Three brass knuckles in a row need a pin. From the left end of the barrel they run 0 to 13.2, 13.3 to 39.7 and 39.8 to 53 mm, all bored 1.8 mm.

The middle knuckle belongs to the lid of a small glass box and turns through about 100°; the outer two are fixed. A push on the open lid pulls the middle knuckle sideways with 180 N, which the outer two resist. When the lid just rests open, the load is under 5 N.

The pin goes in from the right, when the brass around it is already lacquered, so no heat. It must not work its way out, and neither end may stand proud of the barrel. Its ends can be glimpsed and should match the brass. The lid should turn freely, with 0.2 mm of play in the bore at most. Indoor use; 20,000 a year.

Strength within a 1.8 mm bore decides the material: cold-heading steel C10C, drawn to 1.7 mm wire and brass plated to match. That leaves 0.1 mm of play to turn in.

At 180 N the double shear is 180 / (2 x 2.27) = 40 MPa. Bending is the tighter case. I estimate 170 to 240 MPa, depending on how the pin beds in the knuckles, against a yield of 280 MPa, so a sample must be load-tested.

The last 4 mm at the tail is swelled and knurled to 1.88 mm, 0.08 mm over the bore. It bites only in the right-hand knuckle, which is fixed, so the lid's knuckle stays free and no head or heat is needed. A short taper leads the knurl in, and a 0.2 mm chamfer guides the tip through the three bores.

At 52 mm long, the pin stops 0.5 mm inside each end of the barrel. Wire, cut, pointed and swelled in one blow, needs no machining.

The part in CadQuery (millimetres):

```python
"""Hinge pin."""

import cadquery as cq

PIN_D = 1.7
PIN_L = 52
PIN_PLAY = 0.1  # in all three knuckles
PIN_CHAMFER = 0.2
KNURL_L = 4  # at the pin's tail
KNURL_BITE = 0.08
BORE = PIN_D + PIN_PLAY


def pin_profile():
    """(radius, height) from tip to tail; the straight knurl is drawn plain."""
    shank, knurl, knurl_z = PIN_D / 2, (BORE + KNURL_BITE) / 2, PIN_L - KNURL_L
    return [(0, 0), (shank - PIN_CHAMFER, 0), (shank, PIN_CHAMFER), (shank, knurl_z - PIN_CHAMFER), (knurl, knurl_z), (knurl, PIN_L), (0, PIN_L)]


result = cq.Workplane("XZ").polyline(pin_profile()).close().revolve(360, (0, 0), (0, 1))
```
